We need 160 a year of the plate that hangs one corner of an engine cradle on two rubber mounts, outdoors. The mounts stand side by side on its outboard face, leaning 10 degrees with it; each is 178 mm wide and 228 mm high, centred 92 mm either side of the plate's middle, with four M12 threads on 116 x 184 mm. On the inboard face, measured up the plate from the mounts' centres, a level platform 188 mm wide and 12 mm thick meets it with its underside at 191 mm, and two 12 mm gussets, 88 mm either side of the middle, run from there down to -123 mm; the load is about 13 kN down at rest, and in braking about 25 kN down with 8 kN fore and aft.

The load comes in through the platform and gussets and has to reach eight screws. A flat 12 mm plate of S355 does that; it is cut by laser with its holes, welded to the gussets and platform, and painted.

Over the mounts it is 366 mm wide, which covers both with 2 mm to spare at each side. Above them it tapers to 220 mm, leaving 16 mm beside the platform for the weld. The top is at 198 mm, within the platform's thickness, and the bottom at -124 mm, where the gussets end.

The holes are 13.5 mm, so that eight screws find their threads in two separate mounts. They lie 34 and 150 mm from the middle, clear of the gussets. In braking each screw takes 25 / 8 = 3.1 kN down and 8 / 8 = 1 kN fore and aft. The 8 kN also comes in at the platform, about 200 mm above the screws' middle, and turns the plate with 1.6 kNm, which adds 1.5 kN down and 0.9 kN fore and aft at the worst screw, an upper outer one. That screw passes on about √(4.6² + 1.9²) = 5 kN, still only 35 MPa of bearing pressure in the plate.

The part in CadQuery (millimetres):

```python
"""Hanger plate."""

import cadquery as cq

PLATE = 12
STATION_W = 366
SHOCK_X = 92
INNER_BOLTS = [(x, z) for x in (-58, 58) for z in (-92, 92)]


def shock_bolts(pattern):
    return [(x + centre, z) for centre in (-SHOCK_X, SHOCK_X) for x, z in pattern]


def make_hanger_plate():
    w = STATION_W / 2
    return (
        cq.Workplane("XZ")
        .polyline([(-w, -124), (w, -124), (w, 116), (110, 198), (-110, 198), (-w, 116)])
        .close()
        .pushPoints(shock_bolts(INNER_BOLTS))
        .circle(13.5 / 2)
        .extrude(PLATE / 2, both=True)
    )


result = make_hanger_plate()
```
